A lid for the motor pod of a drone. It keeps rain off the driver board and holds a radio antenna clear of the metal. Datum: the motor's axis, with z 0 at the arm's axis.

- Pod: aluminium cup, 54 mm outside and 50 mm inside, rim at z 14.
- Foam seal on the rim, 3 mm thick, to be held at 2 mm.
- Board: top face at z −3.9, resting on ledges; it has no other hold-down.
- M2.5 threads under the board at y ±20.5, from z −5.5 down to −14.
- Antenna: 6 mm diameter, 22 mm long, upright on the axis, at least 5 mm above the metal rim; thin lead from below.
- Height limit: z 100.
- Downwash, rain and spray to IP55. 120 a year.

Radio waves must pass, which rules out metal, and 120 a year is too few for a mould with such deep wells. It is sintered in PA12.

Two 5.5 mm posts run from the dome down to the board. They press it onto its ledges and stop the lid at z 16, which leaves the seal its 2 mm. One pair of screws thus holds lid and board.

The dome has a 1.6 mm wall, up to 2.3 mm on the slope, and water runs off it. The screw heads sit in wells whose walls run up into the dome. The wells have no drain and hold rain up to 6.5 mm deep, so a washer under each head has to close the way in there. A 49.6 mm lip centres the lid in the cup.

On top stands a mast with a 6.2 mm blind hole from z 22 to 44. The antenna is glued in from inside, 8 mm above the metal, and needs no seal of its own. The mast ends at z 70.

The part in CadQuery (millimetres):

```python
"""Front cap."""

import cadquery as cq

CLEAR = {2: 2.4, 2.5: 2.9, 3: 3.4, 4: 4.5, 5: 5.5, 6: 6.6}
FIT = 0.2  # on the diameter, in sintered nylon
WALL = 2
PCB = 1.6
GASKET_SET = 2
SEAL_WASHER = {2.5: (6, 2.7), 3: (7, 3.2)}
DRIVER_Z = -5.5
POD_D = 54
POD_H = 28
POD_TOP = POD_H / 2
POD_SCREWS = [(0, 20.5), (0, -20.5)]
CAP_SEAT_Z = 18.5
CAP_DOME = [(POD_D, POD_TOP + GASKET_SET), (POD_D, 19), (47, 24), (22, 29)]
CAP_WALL, CAP_WELL_D = 1.6, 9.4  # the walls of the screws' wells run up into the dome
AERIAL_D, AERIAL_L, AERIAL_Z, MAST_TOP = 6, 22, 22, 70


def turn(outside):
    """Revolves an outline of (diameter, z) about the Z axis."""
    points = [(0, outside[0][1])] + [(d / 2, z) for d, z in outside] + [(0, outside[-1][1])]
    return cq.Workplane("XZ").polyline(points).close().revolve(360, (0, 0, 0), (0, 1, 0))


def bosses(d, points, z0, z1):
    return cq.Workplane("XY", origin=(0, 0, z0)).pushPoints(points).circle(d / 2).extrude(z1 - z0)


def cap_form(inset):
    """The dome's skin, or the room within it."""
    (outer, rim), _, _, (_, crown) = CAP_DOME
    edge = [(d / 2 - inset, z - inset) for d, z in CAP_DOME[1:]]
    return (
        cq.Workplane("XZ")
        .moveTo(*edge[0])
        .spline(edge[1:], includeCurrent=True)
        .lineTo(0, crown - inset)
        .lineTo(0, rim + inset / 2)
        .lineTo(outer / 2 - inset, rim + inset / 2)
        .close()
        .revolve(360, (0, 0, 0), (0, 1, 0))
    )


def cap_dome():
    """The dome, its lip, and two posts that hold the driver board down."""
    (outer, rim), _, _, (_, crown) = CAP_DOME
    room = cap_form(CAP_WALL).cut(bosses(CAP_WELL_D, POD_SCREWS, rim, crown))
    return (
        cap_form(0)
        .cut(room)
        .union(bosses(outer - 2 * WALL - 2 * FIT, [(0, 0)], rim - 4, rim))
        .cut(bosses(outer - 7, [(0, 0)], rim - 4, rim + 1))
        .union(bosses(5.5, POD_SCREWS, DRIVER_Z + PCB, rim))
        .union(bosses(7.6, POD_SCREWS, rim - 4, rim))
        .union(bosses(CAP_WELL_D, POD_SCREWS, rim, CAP_SEAT_Z + 6.5))
        .cut(bosses(CLEAR[2.5], POD_SCREWS, DRIVER_Z, crown))
        .cut(bosses(SEAL_WASHER[2.5][0] + 0.6, POD_SCREWS, CAP_SEAT_Z, crown))
    )


cap = (
    cap_dome()
    .union(turn([(10, AERIAL_Z), (10, 28), (21, 28), (15, 36), (11, MAST_TOP)]))
    .edges(">Z")
    .fillet(4)
    .cut(bosses(AERIAL_D + FIT, [(0, 0)], AERIAL_Z, AERIAL_Z + AERIAL_L))
)

result = cap
```
